Front and underside of an outdoor car charger; a wall plate closes the sides and top. Sun, rain, −30 °C, 5 J knocks. Datum in mm: wall z = 0, centre x = 0, y up.
- Wall plate: walls end near x ±95 and y 257. Catches, 5.6 wide, reach in to x ±83.6 at y 89 and 205, undersides z 35.
- Module: lugs at z 35–38, x to ±82. Free lanes above them, y 116–125 and 183–192, must be filled; plugging in lifts with 71 N.
- Socket: rim centre (0, 31, 86.5), facing 45° down; outside radius 28.2, flat at 21.2.
- Light guide 58 × 2 upright, y 157. Touch key, y 195, sensed through the wall.
- Cap: two 4 mm studs from below, x ±9, z 44.
- Screw 2.9 from below: x 0, z 50, head seat y 5.5.
- Cable from below, to 22 mm, against the wall.

It comes off for service. 100,000 a year.

Polycarbonate, in a UV-stable grade, takes the knocks in the cold. The wall is 2.5 mm throughout. The front is deepest, about 106 mm, over the socket and slopes back toward the top and sides.

Four hooks, 1.6 mm thick at the tip, snap over the catches by 1.2 mm. The shortest bends over 19 mm: 1.5 × 2 × 1.2 / 19² is 1% strain, which polycarbonate takes repeatedly.

Four posts fill the lanes with 0.1 mm to spare at each end, and share the 71 N at 18 N each. Their tips taper to 4.4 mm, so they wedge a nearly seated module home. Webs behind them centre the cover between the side walls.

The socket's opening is relieved below, so the cover goes on straight although the socket is tilted. The light slot flares inward to find the guide, and a small pip marks the touch key. A rib behind the top edge forms a gutter. Slides form the hooks' eyes and the holes underneath.

The part in FreeCAD (millimetres):

```python
"""Front cover."""

import FreeCAD as App
import Part
from FreeCAD import Vector
from math import asin, atan2, cos, degrees, pi, radians, sin, tan

WALL = 2.5
DRAFT = 0.5
BOSS = 7
BIG_CLEAR = 4.2
WIDTH, HEIGHT, DEPTH = 193, 258, 106
CREST, NOSE, WING = Vector(64, HEIGHT, 77), Vector(16.5, 50, 106.5), Vector(WIDTH / 2, 235, 52)
SIDE_FLARE, TOP_FLARE, SHOULDER_W, SHOULDER_DROP, CORNER_R = 21, 17, 44, 4.5, 19
KEEL_Y, KEEL_ANGLE, KEEL_DRAFT, KEEL_R = -7.5, 33, 3.5, 46
BROW_R, GATE_LAND = 6.5, 0.4
CHEEK_BLEND = [(Vector(10, 6, 110), 52), (Vector(110, 73, 33), 19), (Vector(260, 174, -82), 18)]  # place and radius at three points along the edge
LIGHT_Y, LIGHT_L, LIGHT_W, KEY_Y = 157, 58, 2, 195
HOOK_X = 84
HOOK_YS = (89, 205)
HOOK_T = 1.6
HOOK_W = 13
CATCH_Z = 35
CATCH_W = 5.6
STUD_X, STUD_Y, STUD_Z, STUD_D = 9, 8.4, 44, 4
POST_X, POST_T, GUTTER_W, GUTTER_Y, GUTTER_Z = 80, 1.3, 116, 251, 69.5
COVER_SCREW = Vector(0, 5.5, 50)  # its seat in the keel
TILT = 45
WELL_R = 26
WELL_FLAT = 19
WELL_WALL = 2.2
PLAY = 0.2
OVERHANG = 0.8
BED_Z = 30
CHANNEL_W = 30
LEDGE_YS = (106, 173)
LUG_L, LANE_L = 10, 19  # a docking lug, and the lane in which it slides
SEAM_Z = 38
RIM_T = 3

# planes of the cover's face, each with its z axis pointing out of the cover
X, Y, Z = Vector(1, 0, 0), Vector(0, 1, 0), Vector(0, 0, 1)
WELL = App.Placement(Vector(0, 31, 86.5), App.Rotation(X, TILT))
FRONT = App.Placement(Vector(0, NOSE.y, NOSE.z), App.Rotation(X, degrees(atan2(CREST.z - NOSE.z, CREST.y - NOSE.y))))
FACET = App.Placement(NOSE, App.Rotation(Z, (WING - NOSE).cross(CREST - NOSE)))
UNDERSIDES = [
    App.Placement(
        Vector(0, KEEL_Y, 0),
        App.Rotation(Z, Vector(s * sin(radians(KEEL_ANGLE)), -cos(radians(KEEL_ANGLE)), tan(radians(KEEL_DRAFT)))),
    )
    for s in (1, -1)
]


def pairs(x, ys):
    return [(s * x, y) for s in (-1, 1) for y in ys]


def mirrored(shape):
    return shape.mirror(Vector(0, 0, 0), X)


def on_front(y, depth):
    """The point at height y on the middle line, in the plane that lies depth behind the front."""
    base = FRONT.multVec(Vector(0, 0, -depth))
    up = FRONT.Rotation.multVec(Y)
    return base + up * ((y - base.y) / up.y)


def outline(corners):
    """A closed wire around the corners, each given as a point and its fillet radius."""
    rounds = []
    for i, (at, radius) in enumerate(corners):
        if not radius:
            rounds.append([at])
            continue
        back = (corners[i - 1][0] - at).normalize()
        ahead = (corners[(i + 1) % len(corners)][0] - at).normalize()
        half = back.getAngle(ahead) / 2
        middle = at + (back + ahead).normalize() * (radius / sin(half) - radius)
        rounds.append([at + back * (radius / tan(half)), middle, at + ahead * (radius / tan(half))])
    edges = []
    for i, points in enumerate(rounds):
        edges.append(Part.LineSegment(rounds[i - 1][-1], points[0]).toShape())
        if len(points) == 3:
            edges.append(Part.Arc(*points).toShape())
    return Part.Wire(edges)


def rectangle(x, y, z, length, width):
    """A level rectangle, centred on x and y."""
    a, b = length / 2, width / 2
    return outline([(Vector(x + i, y + j, z), 0) for i, j in ((-a, -b), (a, -b), (a, b), (-a, b))])


def drafted(x, y, z, length, width, height):
    """A block that stands on a rectangle and widens upward by the draft."""
    grow = 2 * height * tan(radians(DRAFT))
    sections = [rectangle(x, y, z, length, width), rectangle(x, y, z + height, length + grow, width + grow)]
    return Part.makeLoft(sections, True, True)


def ridge(a, b, inset, ends, reach=600):
    """All that lies inset behind two planes, which meet in a blend."""
    m, n = a.Rotation.multVec(Z), b.Rotation.multVec(Z)
    half = m.getAngle(n) / 2
    out = (m + n).normalize()
    side = m.cross(n).normalize().cross(out)
    sections = []
    for near, radius in ends:
        # from near, straight across to the edge where the planes meet
        to_a = m.dot(a.multVec(Vector(0, 0, -inset)) - near)
        to_b = n.dot(b.multVec(Vector(0, 0, -inset)) - near)
        at = near + out * ((to_a + to_b) / (2 * cos(half))) + side * ((to_b - to_a) / (2 * sin(half)))
        back = at - out * (reach * sin(half))
        sections.append(outline([
            (at, radius - inset),
            (back + side * (reach * cos(half)), 0),
            (at - out * reach, 0),
            (back - side * (reach * cos(half)), 0),
        ]))
    return Part.makeLoft(sections, True, True)


def keel(inset):
    return ridge(*UNDERSIDES, inset, [(Vector(0, 0, -40), KEEL_R), (Vector(0, 0, 120), KEEL_R)])


def shield(inset):
    """The faceted form that cover and module share, inset from the cover's face."""
    right = Part.makeBox(1000, 2000, 2000, Vector(0, -1000, -1000))
    cheek = ridge(FACET, UNDERSIDES[0], inset, CHEEK_BLEND).common(right)
    brow = ridge(FRONT, WELL, inset, [(Vector(x, 0, 0), BROW_R) for x in (-WIDTH, WIDTH)])
    return cheek.fuse(mirrored(cheek)).common(keel(inset)).common(brow)


def flare(inset, start):
    """Top and sides, which spread from the wall to the cover's edges."""
    sections = []
    for z in (start, DEPTH + 4):
        half = WING.x + (z - WING.z) * tan(radians(SIDE_FLARE)) - inset
        top = CREST.y + GATE_LAND + (z - CREST.z) * tan(radians(TOP_FLARE)) - inset
        side = [(half, -20, 0), (half, top - SHOULDER_DROP, CORNER_R - inset), (half - SHOULDER_W + inset, top, 0)]
        corners = side + [(-x, y, r) for x, y, r in side[::-1]]
        sections.append(outline([(Vector(x, y, z), r) for x, y, r in corners]))
    return Part.makeLoft(sections, True, True)


def dee(grow, drop):
    """The well's outline, grown all round; drop lengthens it away from the flat."""
    radius, flat, corner = WELL_R + grow, WELL_FLAT + grow, 2 + 2 * grow
    # the corner's fillet touches the round at this angle
    angle = asin((flat - corner) / (radius - corner))
    x, y = (radius - corner) * cos(angle), flat - corner
    middle = (angle + pi / 2) / 2
    p = [
        Vector(radius, -drop, 0),
        Vector(radius, 0, 0),
        Vector(radius * cos(angle / 2), radius * sin(angle / 2), 0),
        Vector(radius * cos(angle), radius * sin(angle), 0),
        Vector(x + corner * cos(middle), y + corner * sin(middle), 0),
        Vector(x, flat, 0),
    ]
    q = [Vector(-v.x, v.y, 0) for v in p]
    curves = [
        Part.Arc(q[0], Vector(0, -drop - radius, 0), p[0]),
        Part.LineSegment(p[0], p[1]),
        Part.Arc(p[1], p[2], p[3]),
        Part.Arc(p[3], p[4], p[5]),
        Part.LineSegment(p[5], q[5]),
        Part.Arc(q[5], q[4], q[3]),
        Part.Arc(q[3], q[2], q[1]),
        Part.LineSegment(q[1], q[0]),
    ]
    return Part.Wire([c.toShape() for c in curves])


def slot(length, width):
    """An upright slot with round ends."""
    r, h = width / 2, (length - width) / 2
    curves = [
        Part.LineSegment(Vector(r, -h, 0), Vector(r, h, 0)),
        Part.Arc(Vector(r, h, 0), Vector(0, h + r, 0), Vector(-r, h, 0)),
        Part.LineSegment(Vector(-r, h, 0), Vector(-r, -h, 0)),
        Part.Arc(Vector(-r, -h, 0), Vector(0, -h - r, 0), Vector(r, -h, 0)),
    ]
    return Part.Wire([c.toShape() for c in curves])


def hook_eyes():
    """The eyes of the right-hand hooks."""
    eyes = []
    for y in HOOK_YS:
        sections = []
        for along in (0, 30):
            x, grow = HOOK_X - HOOK_T + along, along * tan(radians(1))
            half = (CATCH_W + 1) / 2 + grow
            low, high = CATCH_Z - 0.35 - grow, CATCH_Z - 0.35 + 5 + grow
            corners = ((y - half, low), (y + half, low), (y + half, high), (y - half, high))
            sections.append(outline([(Vector(x, v, w), 0) for v, w in corners]))
        eyes.append(Part.makeLoft(sections, True, True))
    return eyes


def keel_holes():
    """For the cap's studs and the cover's screw."""
    down = Vector(0, -1, 0)
    holes = [Part.makeCylinder(STUD_D / 2, 35, Vector(x, STUD_Y + 1, z), down) for x, z in pairs(STUD_X, [STUD_Z])]
    for start, d in ((-3, BIG_CLEAR), (0, BOSS)):
        holes.append(Part.makeCylinder(d / 2 - 0.2, 35, COVER_SCREW + down * start, down))
    return holes


def cover_posts():
    """Wedges that fill the lanes above the module's lugs, on webs that centre the cover in the backplate's flared sides."""
    places = [(POST_X, y + (LUG_L + LANE_L) / 2) for y in LEDGE_YS]
    posts = []
    for x, y in places:
        sections = []
        for z, less in ((BED_Z, 4.5), (SEAM_Z - RIM_T, PLAY), (SEAM_Z + 27, PLAY)):
            grow = 2 * (z - SEAM_Z) * tan(radians(DRAFT))
            sections.append(rectangle(x, y, z, POST_T + grow, LANE_L - LUG_L - less + grow))
        posts.append(Part.makeLoft(sections, True, True))
        posts.append(drafted(x + 10, y, SEAM_Z - 2, 20, POST_T, 28))
    form = posts[0].multiFuse(posts[1:])
    form = form.common(flare(OVERHANG + WALL / cos(radians(SIDE_FLARE)) + PLAY, 1))
    return [form, mirrored(form)]


cover = shield(0).common(flare(0, 1))
cover = cover.common(Part.makeBox(2 * WIDTH, 2 * HEIGHT, 2 * DEPTH, Vector(-WIDTH, -HEIGHT, 0)))
cover = cover.fuse(Part.makeSphere(1.6, on_front(KEY_Y, 0.8)))  # the pip that marks the touch key

# four hooks stand in the hollow
hooks = [drafted(x, y, CATCH_Z - 4, HOOK_T, HOOK_W, 30) for x, y in pairs(HOOK_X, HOOK_YS)]
# a gutter behind the top seam
gutter = drafted(0, GUTTER_Y, GUTTER_Z, GUTTER_W, POST_T, 10)
hollow = shield(WALL).cut(hooks).cut(cover_posts()).cut(gutter)
cover = cover.cut(hollow)

eyes = hook_eyes()
cover = cover.cut(eyes + [mirrored(eye) for eye in eyes] + keel_holes())

# socket opening, relieved below so that the cover goes on straight
sections = []
for depth, drop in ((-0.2, 0.2), (WALL + 0.4, WALL + 1)):
    section = dee(WELL_WALL + 0.3, drop)
    section.Placement = App.Placement(WELL.multVec(Vector(0, 0, -depth)), WELL.Rotation)
    sections.append(section)
cover = cover.cut(Part.makeLoft(sections, True, True))

# notch for a cable from below
low = (CHANNEL_W + 2) / 2
high = low - BED_Z / tan(radians(86))
notch = outline([
    (Vector(-low, 14, 0), 0),
    (Vector(low, 14, 0), 0),
    (Vector(high, 14, BED_Z), 10),
    (Vector(-high, 14, BED_Z), 10),
])
cover = cover.cut(Part.Face(notch).extrude(Vector(0, -20, 0)))

# light slot, flared inward to find the light guide
sections = []
for depth, grow in ((-0.1, 0.5), (WALL + 0.1, 2)):
    section = slot(LIGHT_L + 1 + grow, LIGHT_W + grow)
    section.Placement = App.Placement(on_front(LIGHT_Y, depth), FRONT.Rotation)
    sections.append(section)
cover = cover.cut(Part.makeLoft(sections, True, True))

result = cover
Part.show(result)
```
